- Passes a motor's torque to a worm shaft in line with it. The axes may stand a tenth or two of a millimetre apart, and neither shaft may load the other's bearings.
- Distances run from the front of the motor's mounting plate.
- Motor shaft: 4 mm, with two flats 2.5 mm apart from 0.7 mm to its end at 5.1 mm.
- Worm shaft: 5 mm, with flats 2.5 mm apart from 6.3 to 10.5 mm.
- Room: up to the worm's bearing at 10.8 mm, and 11 mm across between the motor's screw heads.
- The motor is fixed first; the worm is then lowered in from above.
- 66 mN m peak, 4,270 rpm, both ways.
- 120,000 a year.

Lowering the worm in from above rules out a sleeve, and the offset rules out anything rigid. An Oldham coupling answers both: a short cylinder with a slot across each end, the two at right angles. It slides on both flatted ends, and with the worm's slot upright the shaft simply drops in.

The cylinder is 9 mm in diameter and 9 mm long, which leaves 1 mm to the screw heads and 0.6 mm to the bearing. The slots are 2.55 mm wide for the 2.5 mm flats and 4.1 mm deep. That leaves 0.2 mm beyond each shaft's end, so no thrust passes, and a 0.8 mm web between them.

Acetal slides on steel without care. At 66 mN m the narrower motor shaft presses on it with about 12 MPa at the edges, well within what acetal bears. It is moulded in one piece; the mould's halves meet at its waist, and each forms one slot with a flared mouth.

The part in FreeCAD (millimetres):

```python
"""Coupling. Oldham coupling: it floats on the tangs of motor and worm, so that neither loads the other's bearings.

Z runs along the shafts from motor to worm, and Y stands upright. The origin is the coupling's middle, 5.7 mm from the front of the motor's plate.
"""

import math
import FreeCAD as App
import Part
from FreeCAD import Vector

DRAFT = 1.0
LEAD_IN = 0.4
TANG_T = 2.5
TANG_PLAY = 0.05
COUPLING_D, COUPLING_L, COUPLING_SLOT = 9.0, 9.0, 4.1
ENDS = (-1, 1)


def lean(height, angle=DRAFT):
    return height * math.tan(math.radians(angle))


def tie(direction, start, end, z0, z1, thickness, angle=0):
    """A rib that runs from start to end, measured from the axis along a direction."""
    y0 = thickness / 2
    y1 = y0 - lean(abs(z1 - z0), angle)
    profile = Part.makePolygon([
        Vector(start, -y0, z0),
        Vector(start, y0, z0),
        Vector(start, y1, z1),
        Vector(start, -y1, z1),
        Vector(start, -y0, z0),
    ])
    rib = Part.Face(profile).extrude(Vector(end - start, 0, 0))
    return rib.rotated(Vector(0, 0, 0), Vector(0, 0, 1), direction)


r = COUPLING_D / 2
halves = [
    Part.makeCone(r, r - lean(COUPLING_L / 2), COUPLING_L / 2, Vector(0, 0, 0), Vector(0, 0, e))
    for e in ENDS
]
coupling = halves[0].fuse(halves[1]).removeSplitter()

for e, direction in zip(ENDS, (0, 90)):
    mouth = e * COUPLING_L / 2
    coupling = coupling.cut(tie(direction, -COUPLING_D, COUPLING_D, mouth, mouth - e * COUPLING_SLOT, TANG_T + TANG_PLAY))
    coupling = coupling.cut(tie(direction, -COUPLING_D, COUPLING_D, mouth, mouth - e * LEAD_IN, TANG_T + TANG_PLAY + 0.6, 45))

result = coupling.removeSplitter()
Part.show(result)
```
